A safety scanner looks out of a recess in each end of a vehicle. A folded wall forms the recess's sides and back; floor and roof are still open and need closing.

- Datum: the vehicle's end face, counting inward. The wall is 1.5 mm steel sheet. Inside, it is 349 mm wide at 4 mm and narrows in straight lines to 162 mm at 71 mm.
- Floor and roof are 83 mm apart and have the same outline. The lead of a bumper switch, part of the stop circuit, runs across 3 mm under the floor.
- The scanner is carried by the back, which lies flat against the chassis's end wall, so only light knocks fall on this part.
- The recess is powder coated as one piece, in view from the front.
- 800 a year, for floors and roofs together.

Nothing but light knocks loads this plate, so it takes the wall's own gauge and steel, 1.5 mm DC01: equal thicknesses are the easiest to weld in thin sheet.

The outline is a trapezium that reaches over the edges of the wall. At the mouth it is 355 mm wide, 3 mm more on each side than the inside, because the slanting sheet measures about 2.6 mm across there. At the back it ends at 72.5 mm, level with the wall's outer face. The joint therefore lies outside the recess, where the weld isn't seen. Only the slanting sides are welded, in short stitches: a bead along the back would hold the recess off the end wall.

Being symmetrical about the centreline, one laser-cut blank serves as floor or roof, and there is no left or right to mix up. The plate has no openings. Nothing passes through it or is fastened in it, and a slot across the floor would bare the bumper switch's lead, only 3 mm below.

The part in OpenSCAD (millimetres):

```openscad
// Recess plate. Floor and roof of the scanner's recess are alike.

$fn = 96;

SKIN = 1.5;
RECESS_W = 349;
RECESS_BACK_W = 162;
RECESS_DEPTH = 71;
SKIRT_T = 2;
COVER_PLAY = 2;

RECESS_MOUTH = SKIRT_T + COVER_PLAY;  // x counts inward from the end face

half = [
    [RECESS_MOUTH, RECESS_W / 2 + 2 * SKIN],
    [RECESS_DEPTH + SKIN, RECESS_BACK_W / 2 + SKIN]
];

module plate() {
    linear_extrude(SKIN)
        polygon([half[0], half[1], [half[1][0], -half[1][1]], [half[0][0], -half[0][1]]]);
}

plate();
```
